The left rear flank of a round floor robot needs a cover that also lets the fan's air out and keeps fingers from the duct. Measured from the body's upright axis at floor level (x left, y rearward), the skin is a cone of radius 174.5 mm at height 22, leaning in 3°. The bumper ends at y = 0.6 and moves back 4 mm; the water tank's flank stands at x = 123 at height 22, leans in 2° and slides out rearward. Inside, the chassis rim has a radius of 163.5 mm up to height 50, and its flanges reach to 2.3 mm from the skin; both end 121° round from straight ahead. Above the rim a skirt of the same radius hangs from the deck, and ends 99° round. The deck's underside is at height 73, with 2.6 mm holes at radius 162, 104° and 117° round from straight ahead; the lid starts at 75.5. The exhaust duct, whose mouth is 23.8 × 22.8 mm inside with 4.4 mm corners, ends at x = 122, y = 85.6 to 109.4, height 41.6 to 64.4. We need 300,000 a year.

The flanges leave 2.3 mm inside the skin, so the wall is 2 mm thick. It is moulded in ABS, coloured through. Its front edge stands at y = 5.5, which leaves 0.9 mm behind the bumper when that is pushed in. The edge turns inward round an 8 mm corner and so stiffens the free end. Toward the tank the gap is 0.4 mm.

Opposite the duct, nine grooves hide 81 holes of 1.5 mm, too small for a finger. The grooves lie 3 mm inside the skin and would cut through a 2 mm wall, so the panel behind them reaches 4.4 mm in. The holes add up to 143 mm², little more than a quarter of the duct mouth's 525 mm², so the back pressure has to be tested.

Two bosses hang from the deck's underside and take 2.2 mm screws from above, where the lid hides them. The grooves and their holes run across the mould's opening direction, so a slide forms them.

The part in CadQuery (millimetres):

```python
"""Left side wall."""

import math
import cadquery as cq

WALL = 2
DRAFT, RIB_DRAFT = 1, 0.5
SMALL_BOSS_D = 4.6
SMALL_PILOT_D = 1.75
SKIN_R, SKIN_Z, SKIN_LEAN = 174.5, 22, 3
HULL_R = 163.5
DECK_Z = 73
DECK_TOP = 75
SIDE_WALL_Y, SIDE_WALL_ROUND = 5.5, 8
SIDE_SCREWS_R, SIDE_SCREW_BEARINGS = 162, (104, 117)
VENT_FROM, VENT_MIDDLE, VENT_Z, VENT_PITCH, VENT_ROWS = 123, 128, 31, 4.5, 9
VENT_HOLES, VENT_HOLE_D, VENT_HOLE_PITCH = 9, 1.5, 2.5
BUMPER_TOP = 80
TANK_X = 123
TANK_SIDE_DRAFT = 2


def ahead(r, bearing):
    angle = math.radians(bearing - 90)
    return r * math.cos(angle), r * math.sin(angle)


def sector(start, end, top):
    """A wedge across the wall between two bearings, which narrows downwards from its top."""
    points = [ahead(150, start), ahead(185, start), ahead(185, end), ahead(150, end)]
    return (
        cq.Workplane("XY", origin=(0, 0, top))
        .polyline(points)
        .close()
        .extrude(SKIN_Z - top, taper=RIB_DRAFT)
    )


def turned(profile):
    """The profile (radius, height), revolved about an upright axis."""
    return cq.Workplane("YZ").polyline(profile).close().revolve(360, (0, 0), (0, 1))


def lean(height, angle):
    return height * math.tan(math.radians(angle))


def skin_r(z):
    return SKIN_R - lean(z - SKIN_Z, SKIN_LEAN)


def skin(inset=0, bottom=SKIN_Z, top=BUMPER_TOP):
    """The cone of the body's sides, or one that lies inside it."""
    return turned([(0, bottom), (skin_r(bottom) - inset, bottom), (skin_r(top) - inset, top), (0, top)])


def on_bearing(bearing, body):
    """Turns what is drawn straight ahead round the body's centre."""
    return body.rotate((0, 0, 0), (0, 0, 1), bearing)


def tank_room(grow):
    """All that lies between the tank's two flanks."""
    return (
        cq.Workplane("XY", origin=(0, 0, SKIN_Z))
        .moveTo(0, 140)
        .rect(2 * (TANK_X + grow), 160)
        .extrude(DECK_TOP - SKIN_Z, taper=TANK_SIDE_DRAFT)
    )


def chassis_room():
    r = HULL_R + 1
    return turned([(0, SKIN_Z), (r, SKIN_Z), (r - lean(DECK_TOP - SKIN_Z, RIB_DRAFT), DECK_TOP), (0, DECK_TOP)])


def vent_cutter(z):
    """A slat's groove and its holes, drawn straight ahead."""
    floor = 3 - skin_r(z)
    groove = (
        cq.Workplane("XY", origin=(0, 0, z - 1.4))
        .polyline([(-13.5, floor), (10, floor), (17.5, floor - 2.4), (17.5, -180), (-13.5, -180)])
        .close()
        .extrude(2.8)
    )
    holes = (
        cq.Workplane("XZ", origin=(0, floor - 1, 0))
        .pushPoints([(-11.6 + k * VENT_HOLE_PITCH, z) for k in range(VENT_HOLES)])
        .circle(VENT_HOLE_D / 2)
        .extrude(-5)
    )
    return groove.union(holes)


def side_wall_body(inset):
    y0, y1 = SIDE_WALL_Y + inset, 200
    block = (
        cq.Workplane("XY", origin=(0, 0, SKIN_Z))
        .moveTo(150, (y0 + y1) / 2)
        .rect(100, y1 - y0)
        .extrude(DECK_TOP - SKIN_Z, taper=RIB_DRAFT)
    )
    return skin(inset, SKIN_Z, DECK_TOP).intersect(block).edges(">X").fillet(SIDE_WALL_ROUND - inset)


def make_left_side_wall():
    wall = side_wall_body(0).cut(side_wall_body(WALL))
    backing = skin(1, SKIN_Z, DECK_TOP).intersect(sector(VENT_FROM - 0.8, 140, DECK_Z)).cut(skin(4.4))
    wall = wall.union(backing)

    # the rooms of the tank and the chassis end the wall
    wall = wall.cut(tank_room(0.4)).cut(chassis_room())

    # the vent panel steps in
    wall = wall.cut(sector(VENT_FROM, 141, DECK_TOP).cut(skin(0.5).translate((-1.5, 1.5, 0))))

    # screw bosses, each with a web to the wall
    deck = cq.Workplane("XY", origin=(0, 0, DECK_Z))
    web_end, web_width = skin_r(DECK_Z) - 2, SMALL_BOSS_D - 2
    boss = deck.moveTo(0, -SIDE_SCREWS_R).circle((SMALL_BOSS_D + 0.2) / 2).extrude(-7, taper=DRAFT)
    web = (
        deck.moveTo(0, -(SIDE_SCREWS_R + web_end) / 2)
        .slot2D(web_end - SIDE_SCREWS_R + web_width, web_width, 90)
        .extrude(-7, taper=DRAFT)
    )
    pilot = deck.moveTo(0, -SIDE_SCREWS_R).circle(SMALL_PILOT_D / 2).extrude(-5.6, taper=RIB_DRAFT)
    boss = boss.union(web).cut(pilot)
    for bearing in SIDE_SCREW_BEARINGS:
        wall = wall.union(on_bearing(bearing, boss))

    for row in range(VENT_ROWS):
        wall = wall.cut(on_bearing(VENT_MIDDLE, vent_cutter(VENT_Z + row * VENT_PITCH)))
    return wall


result = make_left_side_wall()
```
